Arm segment for a hand-set bench arm. Segments chain end to end, one hinge at each end, axes parallel and 80 mm apart.

- End A laps a neighbour's ear (24 mm across, 6 mm thick) with a wheel 20.6 mm across and 3.2 mm high. The wheel has 20 conical notches on a 21 mm circle, one on the centre line, 35 degree flanks, 4 mm wide at 0.4 mm above the wheel.
- End B laps a like ear with a pocket 21 mm across and 3.2 mm deep, holding 20 half cones to suit, 4 mm wide and 2.6 mm high.
- Each clamped pair is 12.4 mm thick, 0.4 mm of it gap.
- A 10 mm screw, pitch 2 mm, enters from the pocket's side and threads into the wheel's side.
- Swing: 90 degrees each way.
- Moment: 0.5 N m about the hinge axes.
- Light; indoors, up to 35 °C.
- 400 a year, no tooling.

Each end copies the counterpart of what it meets: a toothed pocket with a plain 10.2 mm bore at A, a notched wheel with the thread at B. Both ears are 6 mm thick and stand on one flat back, so the link prints in PLA on that back, teeth up, without support. Chords and braces then run along the layers.

Between the ears the body is 12 mm thick, as thick as two ears. It starts 13.6 mm from each axis, which leaves 1.6 mm to the neighbour's ear at a right angle.

To save weight the body is a truss. A 46.8 x 17 mm window leaves two chords 3.5 mm wide, and two 2.4 mm braces at 45 degrees tie them. At 0.5 N m each chord carries 24 N over 42 mm², or 0.6 MPa.

The wheel's thread is 9.2 mm long, nearly one diameter, and is countersunk at both ends so the screw starts easily.

The part in FreeCAD (millimetres):

```python
"""Link. Pocket eye at the origin, wheel eye on +x, flat back on z = 0."""

import FreeCAD as App
import Part
from FreeCAD import Vector
from math import ceil, radians, tan

PLAY = 0.2  # a side, taken off the shaft
EDGE = 0.4  # chamfer on bed edges and lead-ins
FLANK = 35  # of threads and teeth: prints without drooping
# 0.2 clear at crest and flank; it carries the clamp, not the moment
THREAD_D = 10
THREAD_PITCH = 2
THREAD_DEPTH = 0.85
THREAD_CREST = 0.45
EAR_D = 24
EAR_T = 6
EAR_ROOM = 13.6  # from an eye to the body behind it
EAR_GAP = 0.4  # left between the rims and under the wheel, so that the screw clamps through the teeth alone
TEETH = 20
POCKET_D = 21
POCKET_DEPTH = 3.2
WHEEL_D = POCKET_D - 2 * PLAY
WHEEL_H = POCKET_DEPTH
TOOTH_D = 4  # at the pocket's floor; the teeth are half cones against its wall
TOOTH_H = 2.6
BORE_D = 10.2
LINK_L = 80
LINK_T = 2 * EAR_T
WINDOW_L = 46.8
WINDOW_W = 17
BRACE_T = 2.4
BRACE_ANGLE = 45
BRACE_X = 12.9  # from the link's middle to the brace's
ORIGIN = Vector(0, 0, 0)
X = Vector(1, 0, 0)
Z = Vector(0, 0, 1)


def polygon_xz(*points):
    """A closed wire through (x, z) points on the XZ plane."""
    corners = [Vector(x, 0, z) for x, z in points]
    return Part.makePolygon(corners + corners[:1])


def root_radius():
    return THREAD_D / 2 - THREAD_DEPTH


def threaded_rod(length):
    """A right-hand thread along z, with a crest on +x at z = 0. It runs on past z = 0 and z = length."""
    pitch = THREAD_PITCH
    root, crest, turns = root_radius(), THREAD_D / 2, ceil(length / pitch)
    out = crest + pitch / 40
    narrow = THREAD_CREST / 2
    wide = narrow + (out - root) * tan(radians(FLANK))
    path = Part.Wire(Part.makeLongHelix(pitch, (turns + 3) * pitch, root, 0).Edges)
    profile = polygon_xz((root, -narrow), (out, -wide), (out, wide), (root, narrow))
    groove = path.makePipeShell([profile], True, True)
    rod = Part.makeCylinder(crest, length + 2 * pitch / 3, Vector(0, 0, -pitch / 3))
    rod = rod.rotated(ORIGIN, Z, 100)
    return rod.cut(groove.translated(Vector(0, 0, -1.5 * pitch)))


def tapped_hole(length):
    """The room of a female thread from z = 0 to length, countersunk at both ends."""
    mouth, core = THREAD_D / 2 + 0.1, root_radius() - 0.1
    sink = mouth - core
    return threaded_rod(length).fuse([
        Part.makeCone(mouth, core, sink),
        Part.makeCone(core, mouth, sink, Vector(0, 0, length - sink)),
    ])


def teeth():
    """The ring of teeth on z = 0, and the notches that they wedge in."""
    tip = TOOTH_D / 2 - TOOTH_H * tan(radians(FLANK))
    tooth = Part.makeCone(TOOTH_D / 2, tip, TOOTH_H, Vector(POCKET_D / 2, 0, 0))
    return [tooth.rotated(ORIGIN, Z, i * 360 / TEETH) for i in range(TEETH)]


def wheel():
    """The notched wheel of an ear whose back is z = 0."""
    top = Vector(0, 0, EAR_T + WHEEL_H + EAR_GAP)
    disc = Part.makeCylinder(WHEEL_D / 2, WHEEL_H, Vector(0, 0, EAR_T))
    return disc.cut([tooth.rotated(ORIGIN, X, 180).translated(top) for tooth in teeth()])


def pocket():
    """The room that a toothed pocket and its plain bore take out of an ear whose back is z = 0."""
    floor, bore, rim = EAR_T - POCKET_DEPTH, BORE_D / 2, POCKET_D / 2
    profile = polygon_xz(
        (0, 0), (bore + EDGE, 0), (bore, EDGE), (bore, floor),
        (rim, floor), (rim, EAR_T - EDGE), (rim + EDGE, EAR_T), (0, EAR_T),
    )
    room = Part.Face(profile).revolve(ORIGIN, Z, 360)
    return room.cut([tooth.translated(Vector(0, 0, floor)) for tooth in teeth()])


# Ears
r = EAR_D / 2
outline = Part.Wire([
    Part.LineSegment(Vector(0, -r, 0), Vector(LINK_L, -r, 0)).toShape(),
    Part.Arc(Vector(LINK_L, -r, 0), Vector(LINK_L + r, 0, 0), Vector(LINK_L, r, 0)).toShape(),
    Part.LineSegment(Vector(LINK_L, r, 0), Vector(0, r, 0)).toShape(),
    Part.Arc(Vector(0, r, 0), Vector(-r, 0, 0), Vector(0, -r, 0)).toShape(),
])
link = Part.Face(outline).extrude(Vector(0, 0, EAR_T))
link = link.makeChamfer(EDGE, [e for e in link.Edges if e.BoundBox.ZMax < EDGE])

# Body between the ears
body = Part.makeBox(LINK_L - 2 * EAR_ROOM, EAR_D, LINK_T - EAR_T, Vector(EAR_ROOM, -r, EAR_T))
link = link.fuse(body).removeSplitter()

# Braced window
window = Part.makeBox(WINDOW_L, WINDOW_W, LINK_T, Vector((LINK_L - WINDOW_L) / 2, -WINDOW_W / 2, 0))
braces = []
for side in (-1, 1):
    brace = Part.makeBox(WINDOW_L, BRACE_T, LINK_T, Vector(-WINDOW_L / 2, -BRACE_T / 2, 0))
    brace = brace.rotated(ORIGIN, Z, side * BRACE_ANGLE)
    braces.append(brace.translated(Vector(LINK_L / 2 + side * BRACE_X, 0, 0)))
link = link.cut(window.cut(braces))

# Eyes
eye = Vector(LINK_L, 0, 0)
link = link.cut(pocket())
link = link.fuse(wheel().translated(eye)).removeSplitter()
link = link.cut(tapped_hole(EAR_T + WHEEL_H).translated(eye))

result = link
Part.show(result)
```
